- The visible back of a children's robot. It also holds the speaker.
- Datum: floor, middle of the body; z rearward from the seam with the front shell.
- Front shell at the seam: half width 98 mm at height 35, 85 at height 120; a lip 2 mm high, its outer face 1.25 mm inside the skin.
- Four screws (2.9 x 13) pass through lugs into the front shell. The lugs' rear faces: x = ±80, height 24, z = -26; x = ±76, height 88, z = -13.
- Speaker: 40 mm, height 78, front rim at z = 66. Its rear box is screwed on at x = ±26.5.
- Charging plug 13 x 7 mm at height 27; 7 mm key at x = -16.
- Base: a plate from height 3 to 5.4 that fills the opening underneath; half width 75 mm, 78 to the rear.
- Neck 66 mm across. The front shell's openings for the arms run from height 107.5 to 136.3 at the seam. Where it passes the skin, the arm's hub is 22.6 mm across, at height 123, and sweeps back to z = 14.2.
- Handled by children. 20,000 a year.

The back is a deep, curved skin with many fixings, and it gets knocked, so it is moulded in PC-ABS with a 2.4 mm wall.

All four screws go in from behind, which keeps the front free of them. Their lugs lie in front of the seam, so the shell grows hollow columns that reach forward to them. Each has a 6.2 mm well and a 2.4 mm floor under the screw's head. Long pins in the mould form these wells along the pull.

At the seam the wall is cut to a 1.1 mm outer skirt that laps the front shell's lip and hides the joint.

A ring centres the speaker in a 40.3 mm recess, behind five slots about 2.6 mm high, too narrow for a finger. With a ledge all round for the speaker's rim, the ring would be 2.7 mm thick where it meets the 2.4 mm wall, and would leave a sink mark round the slots. So the bore runs on to the wall, with 0.6° of draft, and the ring is about 1.5 mm thick there at most. Six ribs in it, 1 mm thick at their tips, carry the speaker's rim. The neck hole is 68.6 mm across, 1.3 mm clear all round. Notches at the sides let the arms swing back.

The part in CadQuery (millimetres):

```python
"""Rear shell."""

import math
import cadquery as cq

WALL = 2.4
DRAFT = 1
RIB_DRAFT = 0.6
LIP = 2  # height of the lap joint between two large shells
SMALL = dict(pilot=1.75, boss=4.8, recess=4.95, clear=2.5, well=5.0, floor=1.6, grip=4.9)  # tapping screw 2.2 x 6.5
LARGE = dict(pilot=2.3, boss=6.2, recess=6.8, clear=3.3, well=6.6, floor=2.4, grip=7.1)  # tapping screw 2.9 x 9.5, and x 13 through the body shells' lugs
TORSO_ROWS = tuple((z, -w, w, -front, rear, n, n) for z, w, front, rear, n in (
    (3, 74, 74, 77, 2.6), (6, 83, 76.5, 81, 2.6), (12, 91, 78, 84, 2.6), (22, 96, 78.5, 86, 2.6), (35, 98, 79, 87, 2.6), (52, 97, 77, 86, 2.6),
    (74, 94, 69, 81, 2.5), (90, 90.5, 59, 75, 2.5), (104, 86.5, 49, 69, 2.5), (120, 85, 43, 63, 2.4), (136, 84, 40, 57, 2.4),
    (144, 79.5, 39, 53, 2.4), (150, 71, 36.5, 49, 2.4), (155, 58, 27, 45, 2.3), (157.5, 44, 17, 39, 2.2), (160, 31, 10, 31, 2)))
NECK_R, NECK_GAP = 33, 1.3
SLOT_TOP = 136.3
SLOT_SIDE_LOW = 107.5
SLOT_BACK = 18
SHELL_SCREWS = [(80, 24, -26), (76, 88, -13)]  # across, height, and the rear face of its lug
SPEAKER_D = 40
SPEAKER_RIM = 2.5
SPEAKER_Z = 78
SPEAKER_Y = 66
SPEAKER_EAR = 26.5
PORT_Z = 27
KEY_X = 16
KEY_D = 7
USB_OPENING = (13.5, 7.5)  # USB-C: room for the plug's body
BASE_PLAN = (75, 74, 78)
BASE_GAP = 0.5


def lean(high, draft=DRAFT):
    return abs(high) * math.tan(math.radians(draft))


def both(points):
    """The points and their mirror images across x = 0."""
    return [(s * x, *rest) for x, *rest in points for s in (1, -1)]


def pegs(points, d, root, tip, draft=DRAFT):
    """Round features along z: d across at the tip, drafted toward the root."""
    high = abs(tip - root)
    radii = (d / 2 + lean(high, draft), d / 2)[:: 1 if root < tip else -1]
    peg = cq.Solid.makeCone(*radii, high) if draft else cq.Solid.makeCylinder(d / 2, high)
    return cq.Workplane("XY", origin=(0, 0, min(root, tip))).pushPoints(points).eachpoint(lambda loc: peg.moved(loc), True)


def pockets(boxes, mouth, end, r, draft=DRAFT):
    """Rounded openings along z: (x0, x1, y0, y1) at the end, drafted toward the mouth."""
    made = cq.Workplane("XY")
    for x0, x1, y0, y1 in boxes:
        sections = []
        for z, more in ((mouth, lean(mouth - end, draft)), (end, 0)):
            section = cq.Sketch().rect(x1 - x0 + 2 * more, y1 - y0 + 2 * more).vertices().fillet(r + more)
            sections.append(section.moved(cq.Location(cq.Vector((x0 + x1) / 2, (y0 + y1) / 2, z))))
        made.add(cq.Workplane("XY").placeSketch(*sections).loft(ruled=True))
    return made


def pilots(points, screw, tip, floor):
    """Cored toward the wall's level, as deep as a pin of that size stands; true to size halfway down the screw's grip."""
    deep = min(abs(floor - tip), 8.5 * screw["pilot"])
    return pegs(points, screw["pilot"] - 2 * lean(deep - screw["grip"] / 2, RIB_DRAFT), tip, tip + math.copysign(deep, floor - tip), RIB_DRAFT)


def arch(x, y0, y1, base, top, n, slope):
    """Half a section across x: y0 to y1 wide on base, up to top. n: 2 an ellipse, 6 nearly square. It leans in by slope, the draft."""
    y, half, high = (y0 + y1) / 2, (y1 - y0) / 2, top - base
    inward = min(slope * abs(high), 0.5 * half)
    turns = [k * math.pi / 400 for k in range(401)]
    rise = [math.sin(t) ** (2 / n) if 0 < k < 400 else 0 for k, t in enumerate(turns)]
    fine = [(y + (half - inward * r) * math.copysign(abs(math.cos(t)) ** (2 / n), math.cos(t)), base + high * r) for t, r in zip(turns, rise)]
    run = [0]
    for a, b in zip(fine, fine[1:]):
        run.append(run[-1] + math.dist(a, b))
    spots = [(max(i for i, length in enumerate(run) if length <= s), s) for s in (run[-1] * k / 12 for k in range(1, 12))]
    between = [[a + (b - a) * (s - run[i]) / (run[i + 1] - run[i]) for a, b in zip(fine[i], fine[i + 1])] for i, s in spots]
    points = [cq.Vector(x, *point) for point in (fine[0], *between, fine[-1])]
    ways = [cq.Vector(0, -inward, way * high).normalized() * (run[-1] / 12) for way in (1, -1)]
    return cq.Edge.makeSpline(points, tangents=ways, parameters=list(range(13)), scale=False)


def even(rows, count):
    """Rows at even steps, on curves that pass through the given ones and never overshoot them."""
    steps = [math.hypot(b[0] - a[0], max(abs(v - u) for u, v in zip(a[1:5], b[1:5]))) for a, b in zip(rows, rows[1:])]
    rates = [[(v - u) / h for u, v in zip(a, b)] for a, b, h in zip(rows, rows[1:], steps)]
    slopes = [rates[0], *([2 * p * q / (p + q) if p * q > 0 else 0 for p, q in zip(a, b)] for a, b in zip(rates, rates[1:])), rates[-1]]
    out = []
    for i in range(count):
        s, k = i * sum(steps) / (count - 1), 0
        while k < len(steps) - 1 and s > steps[k]:
            s, k = s - steps[k], k + 1
        t, h = s / steps[k], steps[k]
        out.append([(1 + 2 * t) * (1 - t) ** 2 * a + t * (1 - t) ** 2 * h * p + t * t * (3 - 2 * t) * b + t * t * (t - 1) * h * q
                    for a, b, p, q in zip(rows[k], rows[k + 1], slopes[k], slopes[k + 1])])
    return out


def inset(rows, wall):
    """The rows of the room inside a wall of that thickness, each with the steepness of its sides."""
    out = []
    for k, row in enumerate(rows):
        a, b = rows[max(k - 1, 0)], rows[min(k + 1, len(rows) - 1)]
        flare = [(b[i] - a[i]) / (b[0] - a[0]) * (-1) ** i for i in range(1, 5)]
        mean = sum(flare) / 4
        shift = wall * (1 if k == 0 else -1 if k == len(rows) - 1 else mean / math.hypot(1, mean))
        sides = [row[i] - (-1) ** i * (wall * math.hypot(1, f) - f * shift) for i, f in zip(range(1, 5), flare)]
        out.append((row[0] + shift, *sides, *row[5:], min(math.hypot(1, max(map(abs, flare[:2]))), 4)))
    return out


def torso(wall):
    """A smooth solid through the rows, or the room inside its wall: only the half above z = 0, and a little past it."""
    base = -(1 + wall / 4)
    sections = []
    for x, y0, y1, _, top, _, n, steep in inset(even(TORSO_ROWS, 26), wall):
        floor = cq.Edge.makeLine(cq.Vector(x, y0, base), cq.Vector(x, y1, base))
        sections.append(cq.Wire.assembleEdges([arch(x, y0, y1, base, top, n, lean(steep, 1.5)), floor]))
    return cq.Workplane(obj=cq.Solid.makeLoft(sections)).rotate((0, 0, 0), (0, 0, 1), 90)


def lap_ring(outer, inner, z, high):
    """The band of a shell, from its section at z, that lies between two depths of its wall."""
    sheet = cq.Face.makePlane(600, 600, cq.Vector(0, 0, z), cq.Vector(0, 0, 1))
    outline, hole = [
        cq.Workplane(obj=cq.Solid.extrudeLinear(torso(wall).val().intersect(sheet).Faces()[0], cq.Vector(0, 0, high)))
        for wall in (outer, inner)
    ]
    return outline.cut(hole)


def base_opening():
    """The outline of the base with its gap, cut up through the floor."""
    half, front, rear = (v + BASE_GAP for v in BASE_PLAN)
    edges = [arch(0, -half, half, 0, depth, TORSO_ROWS[0][5], lean(1, 1.5)) for depth in (-front, rear)]
    solid = cq.Solid.extrudeLinear(cq.Wire.assembleEdges(edges), [], cq.Vector(12, 0, 0))
    return cq.Workplane(obj=solid).rotate((0, 0, 0), (0, 0, 1), 90)


def hub_notch(s):
    """Room for the arm's hub when the arm swings back."""
    return (
        cq.Workplane("YZ", origin=(s * 70, 0, 0))
        .moveTo((SLOT_TOP + SLOT_SIDE_LOW) / 2, -2)
        .ellipse((SLOT_TOP - SLOT_SIDE_LOW) / 2 + 0.1, SLOT_BACK + 2)
        .extrude(s * 30)
    )


GRILLE = [(-w, w, SPEAKER_Z + y - 1.1, SPEAKER_Z + y + 1.1) for y, w in ((-12, 10), (-6, 14), (0, 16), (6, 14), (12, 10))]
SPEAKER_SCREWS = both([(SPEAKER_EAR, SPEAKER_Z)])
REAR_WELL = LARGE | {"well": 6.2}

speaker = [(0, SPEAKER_Z)]
inside = pegs(speaker, SPEAKER_D + 2.6, 95, SPEAKER_Y - SPEAKER_RIM + 0.2, RIB_DRAFT)  # about 1.5 mm thick at the wall, so that no sink mark shows
inside = inside.cut(pegs(speaker, SPEAKER_D + 0.3 - 2 * lean(95 - SPEAKER_Y, RIB_DRAFT), SPEAKER_Y - 5, 95, RIB_DRAFT))  # true to size at the speaker's front rim

# ribs that carry the speaker's rim
more = lean(95 - SPEAKER_Y, RIB_DRAFT)
rib = (
    cq.Workplane("XY", origin=(SPEAKER_D / 2 - 0.2, 0, SPEAKER_Y))
    .rect(2, 1)
    .workplane(offset=95 - SPEAKER_Y)
    .rect(2 + 2 * more, 1 + 2 * more)
    .loft(ruled=True)
)
for k in range(6):
    inside = inside.union(rib.rotate((0, 0, 0), (0, 0, 1), 60 * k).translate((0, SPEAKER_Z, 0)))

inside = inside.union(pegs(SPEAKER_SCREWS, SMALL["boss"], 95, SPEAKER_Y - SPEAKER_RIM, RIB_DRAFT))
for x, y, lug in SHELL_SCREWS:
    inside = inside.union(pegs(both([(x, y)]), LARGE["well"] + 3, 80, 1, RIB_DRAFT))
inside = inside.intersect(torso(WALL / 2))
for x, y, lug in SHELL_SCREWS:
    inside = inside.union(pegs(both([(x, y)]), LARGE["well"] + 3 - 2 * lean(lug - 1, RIB_DRAFT), 1, lug, RIB_DRAFT))

shell = (
    torso(0)
    .cut(torso(WALL))
    .intersect(cq.Workplane("XY").box(600, 600, 200, centered=(True, True, False)))
    .cut(lap_ring(WALL / 2 - 0.1, WALL + 1, -0.5, LIP + 0.7))
    .union(inside)
)

# The neck's hole and the base's, as both shells have them.
neck = cq.Workplane(obj=cq.Solid.makeCylinder(NECK_R + NECK_GAP, 30, cq.Vector(0, 140, 0), cq.Vector(0, 1, 0)))
shell = shell.cut(neck).cut(base_opening()).cut(hub_notch(1)).cut(hub_notch(-1))

# Each well's bore and its screw hole
for x, y, lug in SHELL_SCREWS:
    points = both([(x, y)])
    shell = shell.cut(pegs(points, REAR_WELL["well"], 80, lug + REAR_WELL["floor"], RIB_DRAFT))
    shell = shell.cut(pegs(points, REAR_WELL["clear"], 80, lug - 1, 0))

usb = (-USB_OPENING[0] / 2, USB_OPENING[0] / 2, PORT_Z - USB_OPENING[1] / 2, PORT_Z + USB_OPENING[1] / 2)
shell = (
    shell.cut(pockets(GRILLE, 90, 68, 1))
    .cut(pockets([usb], 90, 80, 3))
    .cut(pegs([(-KEY_X, PORT_Z)], KEY_D + 0.3, 90, 80))
    .cut(pilots(SPEAKER_SCREWS, SMALL, SPEAKER_Y - SPEAKER_RIM, 75))
)

result = shell
```
